A diesel engine stands on four open steel pedestals. Each needs a top that carries one engine foot on a rubber pad.

- The pedestal is a U of 6.35 mm plate, 136 mm wide and 102 mm deep outside, open at the front. Its outside corners are rounded to about 14 mm. It is mild steel, and the top never has to come off.
- Measured from the middle of the pedestal's back face, two M16 bolts come down 68 mm forward and 29 mm to each side. Their nuts, with 30 mm washers, are tightened from below.
- The pad is 116 mm wide and 98 mm deep and begins 2 mm from the back face.
- Load: up to 6 kN downward through the pad, with engine vibration.
- Indoors.
- 240 a year.

This is a small plate in bending, so flat S235 cut by laser does it, and it welds readily to the pedestal.

The plate is 132 × 100 mm. Along the sides and back it stops 2 mm short of the pedestal's outer faces, which leaves a ledge for a light fillet weld. The ledge takes only a 2 mm fillet, 1.4 mm in the throat, and a weld that carries load should have at least 3 mm. So the plate also needs a 5 mm fillet underneath, along the inside of the side and back walls, which is reached through the open front.

Thickness follows from the span. Between the side walls there are 123 mm. With 6 kN spread over the pad's 116 mm, the bending moment is 6000 / 8 × (2 × 123 − 116) = 98 N·m. A plate 7.94 mm thick then sees about 93 MPa, counting only the two side walls as supports. That leaves room for vibration.

Two 17.5 mm holes pass the M16 bolts with 1.5 mm to spare for lining up the engine. The 30 mm washers below stay clear of the side walls. The corners are rounded to 4 mm. The back ones overhang the pedestal's rounder corners by about 1.4 mm, so the outer weld stops short of them.

The model, in FreeCAD:

```python
"""Pedestal cap. Forward is -y, the pedestal's back face is at y = -6, and the plate's underside is at z = 0."""

import FreeCAD as App
import Part
from FreeCAD import Vector

T79 = 7.94
CLEAR = {4: 4.5, 5: 5.5, 6: 6.6, 8: 9, 10: 11, 12: 13.5, 16: 17.5, 24: 26}  # clearance holes

PEDESTAL_W, PEDESTAL_D = 136, 102
HOLD_DOWN = [(x, -74) for x in (-29, 29)]

cap = Part.makeBox(PEDESTAL_W - 4, PEDESTAL_D - 2, T79, Vector(2 - PEDESTAL_W / 2, -6 - PEDESTAL_D, 0))
cap = cap.makeFillet(4, [e for e in cap.Edges if e.BoundBox.ZLength > T79 / 2])
for x, y in HOLD_DOWN:
    cap = cap.cut(Part.makeCylinder(CLEAR[16] / 2, T79 + 2, Vector(x, y, -1)))

result = cap
Part.show(result)
```
